Fixed foot of a welding robot, on which the arm swivels. Datum: swivel axis at the mounting plane; x forward, z up, mm.

- Below: four M16 bolts on a 300 square; 12 mm dowels at (110, 150) and (−110, −150).
- Above: swivel reducer, face at z 80, pilot 150, eight M10 screws from below on a 120 circle, 8 mm pin at radius 60. Its case, up to 222 across, turns from z 88 up.
- The turret's skirt turns at radius 130 from z 152 to 180; its rim's underside rises from there to z 183 at radius 152. The root of its stop dog, at radius 116 to 190, starts at z 179.
- A 60 mm tube on the axis takes the harness up.
- Angles from x toward y: the reducer's pin stands at 135°, and its grease enters through its face at 45°, radius 54. The turret's M10 grease plug at 135° and its 6 mm mastering hole at 105°, both at z 160 with the arm facing forward, are reached from outside.
- Two M6 earth screws, one outside and one among the cables.
- Behind: a 124 × 168 socket panel facing up and back at 45°, and a 94 × 50 opening for a battery board.
- A 22 mm stop pin at x −180, sunk 50 from z 130, takes 35 kN sideways at z 158.
- Spatter, grease. 1,500 a year.

Foot, drum and cable box enclose one connected room, so I cast them as one piece in iron round a single core. The weight does no harm on a fixed part.

The drum has walls of 10 to 15 mm and ends at z 176, 3 mm under the root of the turret's stop dog and over 4 mm under its rim. Its bore leaves over 4 mm round the skirt, and the rim overhangs this gap against spatter. A 20 mm deck carries the reducer; its pilot is sunk 4 mm, which leaves 16 mm under the screws.

The box's rear slopes at 45° for the panel, and the core also forms the battery opening. Below the deck the drum is open, so the reducer's screws and the tube go in from underneath. The harness follows through the panel's opening, once the foot is bolted down.

The stop pin sits in a solid boss under the box's roof, with at least 21 mm of iron beside it. Pressure at the seat's mouth is 35,000 × (4 × 50 + 6 × 28) / (22 × 50²) = 234 N/mm², which cast iron bears in compression.

The part in CadQuery (millimetres):

```python
"""Base."""

from math import cos, radians, sin, tan
import cadquery as cq


def up(z, x=0, y=0):
    return cq.Plane((x, y, z), (1, 0, 0), (0, 0, 1))


def down(z, x=0, y=0):
    return cq.Plane((x, y, z), (1, 0, 0), (0, 0, -1))


def polar(r, angle):
    return r * cos(radians(angle)), r * sin(radians(angle))


def about_z(r, angle, z):
    """Looks outward from the z axis."""
    return cq.Plane((*polar(r, angle), z), (0, 0, 1), (*polar(1, angle), 0))


def ring(count, d, first=0):
    return [polar(d / 2, first + 360 * k / count) for k in range(count)]


def grid(x, y):
    return [(i * x / 2, j * y / 2) for i in (-1, 1) for j in (-1, 1)]


PITCH = {6: 1, 10: 1.5}
CLEARANCE = {5: 5.5, 10: 11, 16: 18}
SPOT_FACE = {5: 10, 16: 34}
M6_WASHER, M6_SPRING_WASHER = (6.4, 12, 1.6), (6.4, 12, 0.5)  # ISO 7089, DIN 137
CENTRE = ((0, 0),)

DRAFT = 1.5
LEAN = tan(radians(DRAFT))
STOCK = 3  # on cast faces that are machined
SLIP = 0.02  # play of a dowel in the second piece
MASTER_PIN = 6
STOP_D = 22
STOP_DEPTH = 50
STOP_PAD_D, STOP_VENT = 40, 6.6
J1_OUTPUT_D = 150  # hollow cycloidal, size 50
OUTPUT_DOWEL = (8, 20)
FOOT_DOWEL, FOOT_DOWEL_SPOTS = (12, 24), ((110, 150), (-110, -150))
FOOT, FOOT_T, FOOT_PITCH = 350, 22, 300
DRUM_R, DRUM_H, BASE_WALL = 149, 176, 10
BOX_X, BOX_W, BOX_H, BOX_NOSE = -314, 190, 132, 40  # the connector box: rear end, width, height, height at the rear
BOX_RUN = BOX_H - BOX_NOSE
DECK_UNDER, DECK_TOP = 64, 84
J1_Z = 80  # the reducer's output face
TUBE_D = 60
SLOPE = cq.Plane((BOX_X + BOX_RUN / 2, 0, BOX_NOSE + BOX_RUN / 2), (1, 0, 1), (-1, 0, 1))
WINDOW_L, WINDOW_W, WINDOW_R = 92, 130, 10
BATTERY_X = -184
BATTERY_Z = 74
BATTERY_WINDOW = (94, 50, 6)
STOP_R, STOP_Z, STOP_BOSS = 180, BOX_H - 2, (84, 68, 62)  # the swivel's stop pin, in a boss that hangs between the box's roof and the drum
SKIRT_Z = 160
BATTERY_SPOT = (BATTERY_X, BOX_W / 2 - (BATTERY_Z + STOCK) * LEAN, BATTERY_Z)
BATTERY_FACE = cq.Plane(BATTERY_SPOT, (1, 0, 0), (0, cos(radians(DRAFT)), sin(radians(DRAFT))))
BATTERY_INWARD = cq.Plane(BATTERY_SPOT, (1, 0, 0), (0, -cos(radians(DRAFT)), -sin(radians(DRAFT))))
J1_INLET_Z, J1_OUTLET_ANGLE, J1_PIN_ANGLE = (DECK_UNDER + J1_Z) / 2, 135, 105
J1_INLET = about_z(DRUM_R - 1, 45, J1_INLET_Z)
SKIRT_R = DRUM_R - SKIRT_Z * LEAN + 1
BOX_SCREW = (-153, -74)  # in a spare thread for the user's leads
EARTH_SCREW = (-158, -117)
MOTOR_EARTH = (-262, 0)  # on the connector box's floor
EARTH_THREAD = 10 - M6_WASHER[2] - M6_SPRING_WASHER[2] + 2 * PITCH[6]
BASE_CLIP_X = -186  # on the connector box's floor


def bore(face, d, depth, lead=0, spots=CENTRE):
    """Round holes that go into a face, with a lead-in chamfer."""
    tool = cq.Workplane(face).pushPoints(list(spots)).circle(d / 2).extrude(-depth)
    if lead:
        tool = tool.union(cq.Solid.makeCone(d / 2 + lead, d / 2, lead, face.origin, face.zDir * -1))
    return tool


def rounded(length, width, corner):
    return cq.Sketch().rect(length, width).vertices().fillet(corner)


def above_slope(offset):
    return cq.Workplane(SLOPE).workplane(offset=offset).rect(400, 400).extrude(200)


def base_body():
    """The base as cast, without its cored room."""
    box = (
        cq.Workplane(up(-STOCK, BOX_X / 2 - 30))
        .placeSketch(cq.Sketch().rect(-BOX_X - 60, BOX_W).vertices("<X").fillet(8))
        .extrude(BOX_H + STOCK, taper=DRAFT)
        .cut(above_slope(2))
        .edges("|X").edges(">Z").fillet(5)
    )
    rim = DRUM_R - DRUM_H * LEAN
    depth = DRUM_H - DECK_TOP - STOCK
    room = cq.Solid.makeCone(
        rim - BASE_WALL - depth * LEAN, rim - BASE_WALL, depth, cq.Vector(0, 0, DECK_TOP + STOCK), cq.Vector(0, 0, 1)
    )
    floor = DECK_TOP + STOCK
    return (
        cq.Workplane(up(-STOCK))
        .placeSketch(rounded(FOOT, FOOT, 16))
        .extrude(FOOT_T + STOCK, taper=DRAFT)
        .faces(">Z").edges().fillet(3)
        .union(cq.Solid.makeCone(DRUM_R, rim, DRUM_H))
        .edges(cq.selectors.BoxSelector((-150, -150, FOOT_T - 0.1), (150, 150, FOOT_T + 0.1))).fillet(8)
        .union(box)
        .cut(room)
        .edges(cq.selectors.BoxSelector((-100, -100, floor - 0.1), (100, 100, floor + 0.1))).fillet(6)
    )


def base_core():
    """The cable room under the deck and in the connector box, with its print; it meets the mould's wall in the battery's window."""
    length = -BOX_X - BASE_WALL - 100
    stop_boss = (
        cq.Workplane(down(BOX_H, (STOP_BOSS[0] - STOP_BOSS[1]) / 2 - STOP_R))
        .placeSketch(rounded(*STOP_BOSS[:2], 16))
        .extrude(STOP_BOSS[2], taper=DRAFT)
    )
    window = (
        cq.Workplane(BATTERY_INWARD)
        .placeSketch(rounded(*BATTERY_WINDOW))
        .extrude(BASE_WALL + 1, taper=-DRAFT)
    )
    r = DRUM_R - BASE_WALL
    top = DECK_UNDER - STOCK
    drum_room = (
        cq.Workplane("XZ")
        .polyline([(0, -30), (r - 3, -30), (r, -STOCK), (r - 2, top - 6), (r - 8, top), (0, top)])
        .close()
        .revolve(360, (0, 0, 0), (0, 1, 0))
    )
    return (
        cq.Workplane(up(BASE_WALL - 2, -100 - length / 2))
        .placeSketch(rounded(length, BOX_W - 2 * BASE_WALL, 6))
        .extrude(BOX_H - 2 * BASE_WALL + 2, taper=DRAFT)
        .cut(above_slope(-BASE_WALL))
        .cut(cq.Workplane(up(top - 2)).circle(DRUM_R - 1).extrude(BOX_H))
        .cut(stop_boss)
        .union(window)
        .union(drum_room)
    )


base = (
    base_body()
    .cut(base_core())
    .cut(cq.Workplane(down(0)).rect(800, 800).extrude(STOCK))
    .cut(cq.Workplane(SLOPE).rect(170, BOX_W + 10).extrude(4))
    .cut(
        cq.Workplane(SLOPE)
        .workplane(offset=-BASE_WALL - 1)
        .placeSketch(rounded(WINDOW_L, WINDOW_W, WINDOW_R))
        .extrude(BASE_WALL + 1)
    )
)

# Deck
base = (
    base
    .cut(bore(up(DECK_TOP + STOCK), 232, STOCK))
    .cut(bore(up(DECK_TOP), J1_OUTPUT_D, DECK_TOP - J1_Z, 1))
    .cut(bore(down(DECK_UNDER - STOCK), 230, STOCK))
    .cut(bore(up(DECK_TOP + STOCK), 6.6, DECK_TOP - DECK_UNDER + 2 * STOCK, spots=ring(6, 246, 30)))
    .cut(bore(up(J1_Z), TUBE_D, J1_Z - DECK_UNDER, 0.5))
)

# Foot
base = (
    base
    .cut(bore(up(FOOT_T), SPOT_FACE[16], 1, spots=grid(FOOT_PITCH, FOOT_PITCH)))
    .cut(bore(up(FOOT_T - 1), CLEARANCE[16], FOOT_T - 1, spots=grid(FOOT_PITCH, FOOT_PITCH)))
    .cut(bore(down(0), FOOT_DOWEL[0] + SLIP, FOOT_DOWEL[1] / 2 + 2, spots=[(x, -y) for x, y in FOOT_DOWEL_SPOTS]))
)

# Stop pin
base = (
    base
    .cut(bore(up(BOX_H, -STOP_R), STOP_PAD_D, BOX_H - STOP_Z))
    .cut(bore(up(STOP_Z, -STOP_R), STOP_D, STOP_DEPTH, 0.5))
    .cut(bore(up(STOP_Z - STOP_DEPTH, -STOP_R), STOP_VENT, STOP_BOSS[2] - (BOX_H - STOP_Z) - STOP_DEPTH))
)

# Pads for the box screw and the earth screws
base = (
    base
    .cut(bore(up(BOX_H, *BOX_SCREW), 20, 2))
    .cut(bore(up(FOOT_T + 1, *EARTH_SCREW), 16, 3))
    .cut(bore(up(BASE_WALL, *MOTOR_EARTH), 16, 3))
)

# J1 reducer: dowel, grease ways, master pin and output screws
base = (
    base
    .cut(bore(up(J1_Z), OUTPUT_DOWEL[0], OUTPUT_DOWEL[1] / 2 + 0.5, spots=[polar(60, 135)]))
    .cut(bore(J1_INLET, 10, 14))  # an M10 thread for a plug or a nipple, and the way on from it
    .cut(bore(J1_INLET, 10 - PITCH[10], 95))
    .cut(bore(up(J1_Z), 10, J1_Z - J1_INLET_Z + 4.5, spots=ring(2, 108, 45)[:1]))
    .cut(bore(about_z(SKIRT_R, J1_OUTLET_ANGLE, SKIRT_Z), 16, BASE_WALL + 3))
    .cut(bore(about_z(SKIRT_R, J1_PIN_ANGLE, SKIRT_Z), MASTER_PIN, BASE_WALL + 3))
    .cut(bore(down(DECK_UNDER), CLEARANCE[10], J1_Z - DECK_UNDER, spots=ring(8, 120, 22.5)))
)

# Base clip screw
base = (
    base
    .cut(bore(down(0, BASE_CLIP_X), SPOT_FACE[5], 3))
    .cut(bore(down(3, BASE_CLIP_X), CLEARANCE[5], BASE_WALL - 5))
)

# Threads
base = (
    base
    .cut(bore(SLOPE, 5, 10, spots=grid(108, 152)))
    .cut(bore(BATTERY_FACE, 5, BASE_WALL, spots=grid(70, 63)))
    .cut(bore(up(BOX_H - 2, *BOX_SCREW), 8, BASE_WALL - 2))
    .cut(bore(up(FOOT_T - 2, *EARTH_SCREW), 6, EARTH_THREAD))
    .cut(bore(up(FOOT_T - 2, *EARTH_SCREW), 6 - PITCH[6], EARTH_THREAD + 3 * PITCH[6]))
    .cut(bore(up(BASE_WALL - 3, *MOTOR_EARTH), 6, BASE_WALL - 3))
)

result = base
```
